Background: two side arms carry the cutting head of a tracked mulcher and swing it up about a pivot on the chassis. Where the ground falls away the head floats down, and the arms swing up to 9° below the place given here. The same part should serve left and right.

Positions are from the pivot axis, forward and up:
- A steel pivot boss, 50 mm outside diameter, sits on the axis.
- A 60 mm square cross tube butts against the arm's inner face, centred 215 forward and 113 down. The lift rams pull on this tube.
- The head's mounting ear lies against the outer face, with three M12 bolts 300 forward, at 52 down, 5 down and 42 up. There is no room to hold nuts behind the arm.
- The ground is 215 down.

Load: half of a 150 kg head, 560 forward. If one end of the head catches while lifting, 7 kN acts there on a single arm.

240 a year; mud, stones and wet cuttings.

Everything the arm joins lies against a flat face or on a cross axis, so a flat plate is enough. It is laser-cut from 12 mm S355. The thickness comes from the ear bolts: with no room for nuts, the M12 holes are tapped in the arm and get one diameter of thread.

The worst moment at the bolts is 7 kN × 260 mm = 1.8 kNm. The plate is about 148 mm deep there, and with three holes taken off the stress is about 52 N/mm², so the arm also stays stiff.

The lower edge dips to take the cross tube. It surrounds the tube's end by 8 mm or more, which leaves a ledge for the weld, and still clears level ground by 64 mm. With the arm 9° down, 27 mm is left above the level that the tracks stand on. The boss hole is 50.3 mm, so the boss drops in before welding. Large radii lead from the dip into the straight part. Nothing is handed, so one plate fits both sides.

The model, in build123d:

```python
"""Lift arm.

x is the machine's right, y forward, z up from the ground; the pivot axis is at y = 400, z = 215."""

from build123d import *

CUT = Mode.SUBTRACT


def across(x):
    """Sketch plane at x, with coordinates (y, z); it extrudes to the right."""
    return Plane.YZ.offset(x)


def outline(plane, corners, radius=0):
    """A sketch through corners (u, v) or (u, v, radius)."""
    with BuildSketch(plane) as sketch:
        with BuildLine():
            Polyline(*(c[:2] for c in corners), close=True)
        make_face()
        for corner in corners:
            if r := corner[2] if len(corner) > 2 else radius:
                fillet(sketch.vertices().sort_by_distance((*corner[:2], 0))[0], r)
    return sketch.sketch


def slab(plane, corners, thickness, radius=0, mode=Mode.ADD):
    extrude(outline(plane, corners, radius), thickness, dir=plane.z_dir, mode=mode)


def pierce(plane, centres, d, thickness, length=0, angle=0):
    """Round holes, or slots with so much length between their centres, through a plate on that plane."""
    with BuildSketch(plane) as holes:
        with Locations(*centres):
            SlotCenterToCenter(length, d, rotation=angle) if length else Circle(d / 2)
    extrude(holes.sketch, thickness, dir=plane.z_dir, mode=CUT)


LIFT_PIVOT = (400, 215)
BOSS_D = 50
BEAM = 60
ARM_T = 12
ARM_BOLTS = [(700, 210 + 47 * k) for k in (-1, 0, 1)]
CROSS_TUBE = (615, 102)
ARM_LOW = CROSS_TUBE[1] - BEAM / 2 - 8
LIFT_ARM = [(355, 165, 45), (520, 165, 60), (578, ARM_LOW, 10), (652, ARM_LOW, 10), (675, 125, 20), (730, 135, 20), (730, 278, 20), (600, 278, 100), (355, 265, 45)]

with BuildPart() as arm:
    slab(across(0), LIFT_ARM, ARM_T)
    pierce(across(0), [LIFT_PIVOT], BOSS_D + 0.3, ARM_T)
    pierce(across(0), ARM_BOLTS, 12, ARM_T)

result = arm.part
```
